- Job: joins a castor to the underside of a welding cart's floor, an 8 mm steel plate, and gives its screws their hold.
- Datum: the castor's centre, x along the cart.
- Castor plate: 100 (x) × 90 (y) × 4 mm, with 9 mm holes for M8 at x ±40, y ±35. The screws come from below.
- Nothing may stand up through the floor, because equipment lies on it.
- The floor's nearest edges are 60 mm from the datum in x and in y.
- Load, with one wheel off the ground: 2.5 kN upward on the centre of a fixed castor, or 1.3 kN up to 52 mm off centre, in any direction, on a swivel castor.
- Surroundings: workshop floors, water, spatter.
- The maker tumbles pieces up to 300 mm long.
- 1,200 a year.

The screws must hold without coming through the floor, so the pad carries the threads itself and is welded underneath. S235 welds to the floor without special care and is laser-cut to outline.

At 10 mm thick it takes an M8 × 12 screw through the 4 mm castor plate with 8 mm of thread, one diameter, and 2 mm to spare below the floor. The offset load is 1,300 × 52 = 68 N m; across the holes' diagonal of 106 mm one screw takes about 640 N, which is small for M8.

The outline is 120 × 110 mm. It stands 10 mm outside the castor plate all round and just reaches the floor's edge in x. Corners are rounded to 6 mm. The pad is short enough for the tumbler, which breaks its edges before powder coating.

CAD program (build123d, mm):

```python
"""Castor pad."""

import functools
import math
from collections import namedtuple
from build123d import *

PITCH = {2: 0.4, 2.5: 0.45, 3: 0.5, 4: 0.7, 5: 0.8, 6: 1, 8: 1.25, 10: 1.5}
CASTOR_HOLES = (80, 70)
PAD = (120, 110)
PAD_T = 10
Bore = namedtuple("Bore", "at along d depth tap tap_depth sink flat ream", defaults=(0, 0, 0, False, False))


def corners(width, length):
    return [(sx * width / 2, sy * length / 2) for sx in (-1, 1) for sy in (-1, 1)]


def chamfered(points):
    """An outline of (r, z), (r, z, chamfer) or (r, z, "arc", radius to there), with its chamfers cut."""
    out = []
    for before, here, after in zip([points[-1], *points], points, [*points[1:], points[0]]):
        if len(here) != 3:
            out.append(here)
            continue
        for other in (before, after):
            run = math.dist(here[:2], other[:2])
            out.append(tuple(here[i] + (other[i] - here[i]) * here[2] / run for i in (0, 1)))
    return out


def section(points, plane=Plane.XZ):
    """A sketch of a closed outline."""
    with BuildSketch(plane) as sketch:
        with BuildLine():
            outline = chamfered(points)
            for a, b in zip(outline, [*outline[1:], outline[0]]):
                RadiusArc(a[:2], b[:2], b[3]) if len(b) == 4 else Line(a[:2], b)
        make_face()
    return sketch.sketch


def turned(*outlines):
    with BuildPart() as piece:
        for outline in outlines:
            revolve(section(outline), Axis.Z)
    return piece.part


def tapped(at, along, m, depth, through=False):
    """A tapped hole; a blind one is drilled three pitches deeper."""
    return Bore(Vector(at), Vector(along), round(m - PITCH[m], 2), depth + 3 * PITCH[m], m, depth + 2.2 * PITCH[m] * through)


@functools.cache
def bore_body(d, depth, tap, tap_depth, sink, flat):
    mouth = max(d, tap) / 2
    outline = [(0, -1), (sink / 2, -1), (sink / 2, 0), (mouth, sink / 2 - mouth)] if sink else [(0, -1), (mouth, -1)]
    outline += [(mouth, tap_depth), (d / 2, tap_depth)] if tap else []
    return turned(outline + [(d / 2, depth), (0, depth + (0 if flat else 0.3 * d))])


def drill(bores):
    """Cuts the holes in the part that is being built."""
    add([Plane(b.at, z_dir=b.along) * bore_body(*b[2:8]) for b in bores], mode=Mode.SUBTRACT)


def through(spots, m, t):
    return [tapped((x, y, t), (0, 0, -1), m, t + 0.5, True) for x, y in spots]


PAD_HOLES = through(corners(*CASTOR_HOLES), 8, PAD_T)


def rectangle(width, length, radius=0, holes=(), d=0):
    """A plate's outline that stands on the x axis, with round holes."""
    with BuildSketch() as outline:
        with Locations((0, length / 2)):
            RectangleRounded(width, length, radius) if radius else Rectangle(width, length)
        if holes:
            with Locations(*holes):
                Circle(d / 2, mode=Mode.SUBTRACT)
    return outline.sketch


def pad_outline():
    return Pos(0, -PAD[1] / 2) * rectangle(*PAD, 6)


sketch = pad_outline()
t = PAD_T
bores = PAD_HOLES

with BuildPart() as piece:
    extrude(sketch, t)
    if bores:
        drill(bores)

result = piece.part
```
